Please design the latch that keeps a server's docking handle shut. It rides in the handle and catches a fixed post on the tray.

Datum: the pivot axis, x rearward, y outward; heights from the tray's underside.
- Pivot: 4 mm shoulder, free between heights 4.5 and 6.7; the 7 mm screw head is below.
- Post: 4.2 mm diameter, up to height 7, at (25, -3.3) with the handle shut. It moves to x = 45.5 as the handle comes out.
- Spring: 4 mm outside, 3.1 inside, along y at x = -11, height 5.6. It pushes outward from y = -8.4, is 5.9 mm long as fitted, and gives 4.6 N.
- Thumb opening in the handle's corner: x from -19 to -7, up to height 13.
- Inside of the handle's wall: y = 4.75, as far back as x = 19.5. Behind it comes the tray's wall, its inside at y = 6.

A 100 N pull must not open it; the thumb gives 15 N at most. Pushing the handle home must latch it unaided. 50,000 a year.

A rocker does it: thumb pad and spring ahead of the pivot, tooth behind. The tooth reaches 2.8 mm down past the post's outer side. Seven degrees lifts it clear by about half a millimetre, and then a lug meets the handle's wall.

The post lies 3.3 mm inward of the pivot, so a square tooth would be pushed open by a pull. I lean its face 0.4 mm over the 2.8 mm depth. The force then passes just to the closing side of the pivot.

Behind the tooth a ramp rises 2.8 mm in 9 mm, so the post lifts the latch as the handle closes.

The beam is 4.6 mm thick at the tooth and about 3.3 mm wide at its neck, where 100 N gives about 60 MPa. Over the screw's head it thins to 2 mm. Zinc die casting forms pad, tooth and the 2.6 mm spring peg in one shot, parted through the peg; it is then painted.

The model, in CadQuery:

```python
"""Release latch. Its tooth stands behind the post with the handle in, and draws shut under load; the ramp lifts it over the post as the handle closes.
The pivot axis stands at x = 21, y = 87 here; heights are from the tray's underside."""

from math import radians, sin, tan
import cadquery as cq

CLINCH_HOLE = 4.2
HALF = 94
STROKE = 20.5
ARM_END = 40.5
LINK_Y = 91.4
SHOULDER, LEVER_Z, LEVER_T = 4, 4.6, 2
LATCH_PIVOT, LATCH_SWING, CATCH = (21, 87), 7, (46, 83.7)
LATCH_SPRING_X = 10
LATCH_SPRING_Y = (78.5, 84.5)
SPRING_PEG = 2.6


def drafted(points, start, end, draft=1):
    """Extrudes an anticlockwise polygon from start to end; draft narrows it on the way, with sharp corners."""
    inset = abs(end - start) * tan(radians(draft))
    up = cq.Vector(0, 0, 1)
    base = [cq.Vector(px, py, start) for px, py in points]
    far = []
    for i, p in enumerate(base):
        n1 = up.cross((p - base[i - 1]).normalized())
        n2 = up.cross((base[(i + 1) % len(base)] - p).normalized())
        far.append(p + (n1 + n2) * (inset / (1 + n1.dot(n2))) + up * (end - start))
    sides = [[base[i - 1], base[i], far[i], far[i - 1]] for i in range(len(base))]
    faces = [cq.Face.makeFromWires(cq.Wire.makePolygon(loop, close=True)) for loop in [base, far, *sides]]
    return cq.Workplane(obj=cq.Solid.makeSolid(cq.Shell.makeShell(faces)))


(x, y), mid, top = CATCH, LEVER_Z + LEVER_T / 2, LEVER_Z + LEVER_T
edge, tooth, out = y + CLINCH_HOLE / 2, y - 0.7, x + STROKE
lug = LINK_Y + 0.27 - 18 * sin(radians(LATCH_SWING))
head = (
    cq.Sketch()
    .polygon([(4.6, LATCH_SPRING_Y[1]), (13, LATCH_SPRING_Y[1]), (13, 92), (8.5, 92), (4.6, LATCH_SPRING_Y[1])])
    .vertices()
    .fillet(0.8)
)
beam = [(12, 85.4), (21, 83.4), (28, 84.4), (31, edge), (x + 2.75, edge), (x + 2.35, tooth), (x + 9, tooth), (out - 2.5, edge), (out + 0.6, edge),
        (out + 0.6, 86.9), (x + 2, 89.2), (ARM_END + 0.5, 89.1), (ARM_END - 1.5, lug), (28, 90.4), (21, 90.6), (12, 89.5)]

latch = drafted(beam, mid, 2).union(drafted(beam, mid, top))

# room for the screw's head
latch = latch.cut(
    cq.Workplane(origin=(0, 80, 2))
    .rect(LATCH_PIVOT[0] + 4.2, HALF - 80, centered=False)
    .extrude(LEVER_Z - 2, taper=3)
)
latch = latch.union(cq.Workplane(origin=(*LATCH_PIVOT, LEVER_Z)).circle(8 / 2).extrude(LEVER_T))
latch = latch.cut(cq.Workplane(origin=(*LATCH_PIVOT, 0)).circle((SHOULDER + 0.15) / 2).extrude(10))

parting = cq.Workplane(origin=(0, 0, mid))
latch = latch.union(parting.placeSketch(head).extrude(2 - mid, taper=1.5))
latch = latch.union(parting.placeSketch(head).extrude(12 - mid, taper=1.5))
latch = latch.cut(cq.Workplane(origin=(9.6, 87.8, 2)).circle(3.4 / 2).extrude(7.5, taper=3))

# spring peg
latch = latch.union(
    cq.Workplane("XZ", origin=(LATCH_SPRING_X, LATCH_SPRING_Y[1] + 0.5, mid))
    .circle(SPRING_PEG / 2)
    .extrude(2.5)
)

result = latch
```
